Housing for the lower bearings of an upright ball screw. Datum: screw axis on the mounting plate, x forward, z up.

- Plate: 26 mm bore, 9 mm deep; M4 threads at (±8.5, ±15.5).
- Two angular contact bearings, 8 × 22 × 7 mm each, stacked from z 1.
- A threaded ring, M24 × 1 and 6 mm thick, clamps their outer rings from above with 2 kN.
- A 12 mm spacer turns with the screw below the bearings.
- Front strip: inner face at x 16, two M3 screws at z 6.5, y ±10.
- Room: the strip leaves 35 mm of width at x 16 and 43 mm from x 14 back. A guide passes behind x −15. Nothing, screw heads included, may stand above z 25.
- Load: 530 N along the screw, either way.
- Dry, greased. 200 a year.

The bearings need a true seat, and the ring must press on them all round. So the 22 mm seat and the M24 thread are milled in the same set-up, in 6061.

The seat runs from z 1 to 13.5. Its floor is a ledge 1.75 mm wide round an 18.5 mm throat, which carries the outer ring and clears the spacer. The thread starts at z 15, level with the top of the pair. The block ends at 20.5 mm, so the clamping ring stands 0.5 mm proud and M4 heads reach 24.5 mm.

A spigot of 26 mm, 3 mm long, centres the block in the plate. The four screws pass right through and clamp only the block, so the bearings' preload doesn't depend on them. They keep 3.4 mm of wall to the thread.

The block is 42 mm wide, with 4 mm bevels in front to fit inside the strip. Its back at x −14 lets the guide pass with 1 mm to spare.

CAD program (build123d, mm):

```python
"""Bearing block."""

from collections import namedtuple
from build123d import *

PITCH = {3: 0.5, 4: 0.7, 5: 0.8, 20: 1.5, 24: 1, 25: 1.5, 32: 1.5}
CLEARANCE = {3: 3.4, 4: 4.5, 5: 5.5, 8: 9}
COUNTERBORE = {3: (6, 3.5), 4: (8, 4.5), 5: (10, 5.5)}  # diameter, depth
COUNTERSINK = 6.72  # ISO 10642 M3
PLAY = 0.04
LEAD_IN = 0.5
Holes = namedtuple("Holes", "kind size at depth sink", defaults=[None])
FACING = {"+Z": (0, 0, 0), "-Z": (180, 0, 0), "+X": (0, 90, 0), "-X": (0, -90, 0), "+Y": (-90, 0, 0), "-Y": (90, 0, 0)}


def pairs(*points):
    """Each point, and its mirror image in the middle plane."""
    return [(x, side * y) for x, y in points for side in (-1, 1)]


def on(face, level, points):
    """Places on a face that looks along an axis. Points are (x, y) on Z faces, (z, y) on X faces, (x, z) on Y faces."""
    spot = {"Z": lambda a, b: (a, b, level), "X": lambda a, b: (level, b, a), "Y": lambda a, b: (a, level, b)}[face[1]]
    return [Location(spot(*point), FACING[face]) for point in points]


BODY_BACK = -37
BODY_WALL = 7
RAIL_SEAT_DEPTH = 0.5
RAIL_X = BODY_BACK + BODY_WALL - RAIL_SEAT_DEPTH
GUIDE_H = 16
STRIP_FRONT = 18.5
STRIP_T = 2.5
LUG_FRONT = STRIP_FRONT - STRIP_T
STRIP_FOOT_SCREWS = pairs((6.5, 10))
CARRIAGE_BACK = RAIL_X + GUIDE_H
THRUST_BEARING = (8, 22, 7)
BLOCK_W, BLOCK_BEVEL, BLOCK_PILOT, BLOCK_SPIGOT, BLOCK_THROAT = 42, 4, 26, 3, 18.5
BLOCK_BACK = CARRIAGE_BACK + 0.5  # the guide passes behind it
BLOCK_SCREWS = pairs((-8.5, 15.5), (8.5, 15.5))
THRUST_Z = 1
THRUST_TOP = THRUST_Z + 2 * THRUST_BEARING[2]
RETAINER_THREAD = 24
RETAINER_T = 6
RETAINER_PROUD = 0.5
BLOCK_H = THRUST_TOP + RETAINER_T - RETAINER_PROUD
BLOCK_TAP_Z, BLOCK_CORE_Z, BLOCK_LEAD_IN = THRUST_TOP, THRUST_TOP - 1.5 * PITCH[RETAINER_THREAD], 0.3
BLOCK_HOLES = {
    "plate screws": Holes("through", CLEARANCE[4], on("+Z", BLOCK_H, BLOCK_SCREWS), BLOCK_H),
    "strip": Holes("tap", 3, on("+X", LUG_FRONT, STRIP_FOOT_SCREWS), 6.5),
}
UP = (Align.CENTER, Align.CENTER, Align.MIN)
DOWN = (Align.CENTER, Align.CENTER, Align.MAX)


def disc(d, z0, z1, x=0, y=0, mode=Mode.ADD):
    with Locations((x, y, z0)):
        Cylinder(d / 2, z1 - z0, align=UP, mode=mode)


def bore(d, z0, z1, x=0, y=0):
    disc(d, z0, z1, x, y, Mode.SUBTRACT)


def seat(mouth, d, depth, lead=LEAD_IN):
    """A bore with a lead-in."""
    with Locations(mouth):
        Cylinder(d / 2, depth, align=DOWN, mode=Mode.SUBTRACT)
        Cone(d / 2, d / 2 + lead, lead, align=DOWN, mode=Mode.SUBTRACT)


def sink_depth(holes):
    return holes.sink or COUNTERBORE[holes.size][1]


def pilot_drill(holes):
    """Diameter and full depth of the first drill."""
    if holes.kind.startswith("tap"):
        return round(holes.size - PITCH[holes.size], 2), holes.depth + 2 * PITCH[holes.size] * (holes.kind == "tap")
    if holes.kind.startswith("ream"):
        return holes.size - 0.2, holes.depth + (holes.kind == "ream")
    return holes.size if holes.kind == "through" else CLEARANCE[holes.size], holes.depth


def drill(table):
    for holes in table.values():
        d, depth = pilot_drill(holes)
        with Locations(*holes.at):
            Cylinder(d / 2, depth, align=DOWN, mode=Mode.SUBTRACT)
            if holes.kind.startswith(("tap", "ream")):
                Cylinder(holes.size / 2, holes.depth, align=DOWN, mode=Mode.SUBTRACT)
            if holes.kind.startswith("ream"):
                Cone(holes.size / 2, holes.size / 2 + 0.3, 0.3, align=DOWN, mode=Mode.SUBTRACT)
            if holes.kind == "counterbore":
                Cylinder(COUNTERBORE[holes.size][0] / 2, sink_depth(holes), align=DOWN, mode=Mode.SUBTRACT)
            if holes.kind == "countersink":
                Cone(d / 2, COUNTERSINK / 2, (COUNTERSINK - d) / 2, align=DOWN, mode=Mode.SUBTRACT)


def outline(half, radii=()):
    """A polygon that is symmetric about X, from its +y corners; radii: {index of the corner: radius}."""
    with BuildSketch() as sketch:
        Polygon(*half, *((x, -y) for x, y in reversed(half)), align=None)
        for index, radius in dict(radii).items():
            x, y = half[index]
            fillet([v for v in sketch.vertices() if abs(v.X - x) + abs(abs(v.Y) - y) < 1e-6], radius)
    return sketch.sketch


def prism(sketch, z0, z1, taper=0, mode=Mode.ADD):
    extrude(sketch.moved(Location((0, 0, z0))), z1 - z0, dir=(0, 0, 1), taper=taper, mode=mode)


def block_outline():
    return outline([(LUG_FRONT, BLOCK_W / 2 - BLOCK_BEVEL), (LUG_FRONT - BLOCK_BEVEL, BLOCK_W / 2), (BLOCK_BACK, BLOCK_W / 2)], {2: 2})


with BuildPart() as housing:
    disc(BLOCK_PILOT - PLAY / 2, -BLOCK_SPIGOT, 0)
    chamfer(housing.edges().sort_by(Axis.Z)[0], LEAD_IN)
    prism(block_outline(), 0, BLOCK_H)
    bore(RETAINER_THREAD, BLOCK_TAP_Z, BLOCK_H)
    bore(RETAINER_THREAD - PITCH[RETAINER_THREAD], BLOCK_CORE_Z, BLOCK_TAP_Z)
    seat(Location((0, 0, BLOCK_CORE_Z)), THRUST_BEARING[1], BLOCK_CORE_Z - THRUST_Z, BLOCK_LEAD_IN)
    bore(BLOCK_THROAT, -BLOCK_SPIGOT, THRUST_Z)
    drill(BLOCK_HOLES)

result = housing.part
```
